Four of these hold a 250 kg fuel cell engine to a truck's chassis. Each joins the upright outer face of the engine's welded steel cradle for good. That face is 40 mm high from chassis level, and some of its edges are tube corners of 6 mm radius. The chassis bolt is an M12 from below, and its centre lies 24 mm out from that face. At the rear, the cradle ends 32.5 mm beyond the bolt's centre line, and nothing may stick out past it.

The worst case is a 5 g bump. A quarter of it is 3.1 kN, up or down at the bolt. A mechanic under the vehicle can't hold a spanner on top, so the thread must stay put. Expect spray and grit; the foot is coated with the cradle. Yearly need: 1,200.

The bolt pulls 24 mm out from the weld, so the foot is a short cantilever: 3,100 × 24 = 74 N·m. A flat 4 mm plate would see 430 MPa and bend, so I fold S235 sheet, 4 mm thick, into an upward-open channel 65 mm wide and 36 mm high. Its section modulus at the upper edges is about 2,490 mm³, which gives 30 MPa at the weld.

The 65 mm width ends flush with the cradle at the rear, and the 36 mm height stays below the face's top edge. The length of 47 mm leaves 23 mm of floor beyond the bolt's centre. The hole is 14.8 mm, to centre the pilot of an M12 weld nut on the channel's floor, so the bolt needs no second spanner.

Laser cutting and two bends need no special tool. The inside bend radius is 6 mm, and the legs' outer top corners are rounded to 8 mm.

CAD program (build123d, mm):

```python
"""Foot."""

import math
from build123d import *

X, Y, Z = Vector(1, 0, 0), Vector(0, 1, 0), Vector(0, 0, 1)
CUT = Mode.SUBTRACT
FOOT_L, FOOT_W, FOOT_H, FOOT_WALL, FOOT_HOLE, LEG_CORNER = 47, 65, 36, 4, 24, 8
BEND_RATIO = 1.5  # inside radius, in walls
NUT_HOLE = {5: 7, 6: 8, 8: 10.5, 12: 14.8}


def facing(at, way):
    return Plane(origin=at, z_dir=way).location


def plane_at(axis, level):
    """The sketch plane across an axis. Its sizes are (y, z) across X, (x, z) across Y and (x, y) across Z."""
    return {"X": Plane.YZ.offset(level), "Y": Plane.XZ.offset(-level), "Z": Plane.XY.offset(level)}[axis]


def prism(axis, corners, span, mode=Mode.ADD, grow=0, taper=0):
    """An outline of corners (u, v) or (u, v, radius), extruded over the span."""
    with BuildSketch(plane_at(axis, span[0])) as outline:
        with BuildLine():
            Polyline([c[:2] for c in corners], close=True)
        make_face()
        for u, v, radius in (c for c in corners if len(c) > 2 and c[2]):
            fillet(outline.vertices().sort_by_distance((u, v))[0], radius)
        if grow:
            offset(amount=grow)
    way = {"X": X, "Y": Y, "Z": Z}[axis] * math.copysign(1, span[1] - span[0])
    extrude(outline.sketch, abs(span[1] - span[0]), dir=way, taper=taper, mode=mode)


def bosses(points, way, d, length, mode=Mode.ADD):
    with Locations(*[facing(p, way) for p in points]):
        Cylinder(d / 2, length, align=(Align.CENTER, Align.CENTER, Align.MIN), mode=mode)


def bores(points, way, d, depth):
    bosses(points, way, d, depth, CUT)


def bore(at, way, d, depth):
    bores([at], way, d, depth)


def channel(xs, width, height, wall):
    """A folded U along x, open upward."""
    w, r = width / 2, BEND_RATIO * wall
    prism("X", [(-w, height), (-w, 0, r + wall), (w, 0, r + wall), (w, height), (w - wall, height), (w - wall, wall, r), (wall - w, wall, r), (wall - w, height)], xs)


with BuildPart() as foot:
    channel((0, FOOT_L), FOOT_W, FOOT_H, FOOT_WALL)
    fillet(foot.edges().group_by(Axis.Z)[-1].group_by(Axis.X)[-1], LEG_CORNER)
    bore((FOOT_HOLE, 0, 0), Z, NUT_HOLE[12], FOOT_WALL)  # M12 chassis bolt

result = foot.part
```
